Background: a spraying drone carries each motor on top of a round arm, with a spray bar hanging below. One part grips the arm and holds both. x runs outward along the arm from the rotor's axis, z up from the tube's axis.

- Arm: 40 mm carbon tube with a 1.5 mm wall, ending at x = 44. A lamp closes the end, and its plug has a horizontal 3.4 mm cross hole at x = 37. A hose clip stands at x = -105.
- Electronics box above: flat underside at z = 24, with 4.5 mm holes at x = 1 and 36, 12 mm to either side.
- Cables rise from the tube into the box through an 18 mm hole at x = 18.
- Spray holder below: flat top at z = -33, with 4.5 mm holes at x = -18 and 18, both 5 mm to the same side.
- Rotor: up to 155 N of lift and 6.5 N m about the vertical.
- The rotor's axis must stand upright, and return so after service.
- Spray and vibration; 1,600 a year.

One cross-section can do nearly everything here: a ring round the tube, a flat on top and a split ear below. At 1,600 a year that pays for a 6063 extrusion, sawn to 96 mm.

The ring's wall is 2 mm. The top flat is 32 mm wide and takes four M4 threads, each with about 8 mm of metal above the tube. An 18 mm hole lets the cables up.

A 2 mm slit runs down through the ear, and two M4 pinch screws close it on the tube. Both threads for the spray holder lie in the same half of the ear, so the holder doesn't bridge the slit and stop it closing.

Friction alone could let the motor lean. A 3.1 mm hole is therefore reamed through saddle and tube together at x = 37; its bolt sets the axis upright and holds the lamp too. Two upright windows are milled in each side.

The model, in build123d:

```python
"""Motor saddle."""

from math import hypot
from build123d import *

CLEAR = {3: 3.4, 4: 4.5, 5: 5.5, 6: 6.6}
TUBE_D = 40
WIRE_HOLE_D, WIRE_HOLE_X = 18, 18
SADDLE_D, SADDLE_START, SADDLE_END, SADDLE_TOP, SADDLE_W = 44, -52, 44, 24, 32
EAR_W, EAR_Z, SLIT = 18, -33, 2
PINCH_X, PINCH_Z = (-38, 32), -27.5
WINDOW_X, WINDOW_L, WINDOW_W, WINDOW_DEPTH = (-24, 20), 26, 8, 17
CLOCK_X, CLOCK_D = 37, 3.1  # a bolt in a hole reamed through saddle and tube sets the rotor's axis upright, and holds the lamp
BOX_HOLES = [(x, y) for x in (1, 36) for y in (12, -12)]
STALK_HOLES = [(-18, 5), (18, 5)]


def along_x(x=0, y=0, z=0):
    return Plane((x, y, z), x_dir=(0, 1, 0), z_dir=(1, 0, 0))


def along_y(x=0, y=0, z=0):
    return Plane((x, y, z), x_dir=(0, 0, 1), z_dir=(0, 1, 0))


def boss(d, start, end, spots=((0, 0),), on=Plane.XY, mode=Mode.ADD):
    """Cylinders from start to end along the plane's normal."""
    with Locations(*[on.location * Pos(x, y, (start + end) / 2) for x, y in spots]):
        Cylinder(d / 2, abs(end - start), mode=mode)


def bore(d, start, end, spots=((0, 0),), on=Plane.XY):
    boss(d, start, end, spots, on, Mode.SUBTRACT)


def block(xs, ys, zs, mode=Mode.ADD):
    with Locations(tuple(sum(span) / 2 for span in (xs, ys, zs))):
        Box(*(abs(span[1] - span[0]) for span in (xs, ys, zs)), mode=mode)


def saddle_section():
    with BuildSketch(mode=Mode.PRIVATE) as section:
        Circle(SADDLE_D / 2)
        Rectangle(SADDLE_W, SADDLE_TOP, align=(Align.CENTER, Align.MIN))
        Rectangle(EAR_W, -EAR_Z, align=(Align.CENTER, Align.MAX))
        Circle(TUBE_D / 2 + 0.02, mode=Mode.SUBTRACT)
        fillet(section.vertices().filter_by(lambda v: hypot(v.X, v.Y) > TUBE_D / 2 + 1), 0.8)
    return section.sketch


with BuildPart() as saddle:
    extrude(along_x(SADDLE_START) * saddle_section(), amount=SADDLE_END - SADDLE_START)
    block((SADDLE_START, SADDLE_END), (-SLIT / 2, SLIT / 2), (EAR_Z, 0), Mode.SUBTRACT)
    for side in (1, -1):
        with BuildSketch(Plane.XZ.offset(side * WINDOW_DEPTH)):
            with Locations(*[(x, 0) for x in WINDOW_X]):
                SlotOverall(WINDOW_L, WINDOW_W, rotation=90)
        extrude(amount=side * SADDLE_D, mode=Mode.SUBTRACT)
    bore(WIRE_HOLE_D, 0, SADDLE_TOP, [(WIRE_HOLE_X, 0)])
    bore(4, 5, SADDLE_TOP, BOX_HOLES)
    bore(CLEAR[4], -EAR_W / 2, 0, [(PINCH_Z, x) for x in PINCH_X], along_y())
    bore(4, 0, EAR_W / 2, [(PINCH_Z, x) for x in PINCH_X], along_y())
    bore(4, EAR_Z, -15, STALK_HOLES)
    bore(CLOCK_D, -SADDLE_D, SADDLE_D, on=along_y(CLOCK_X))

result = saddle.part
```
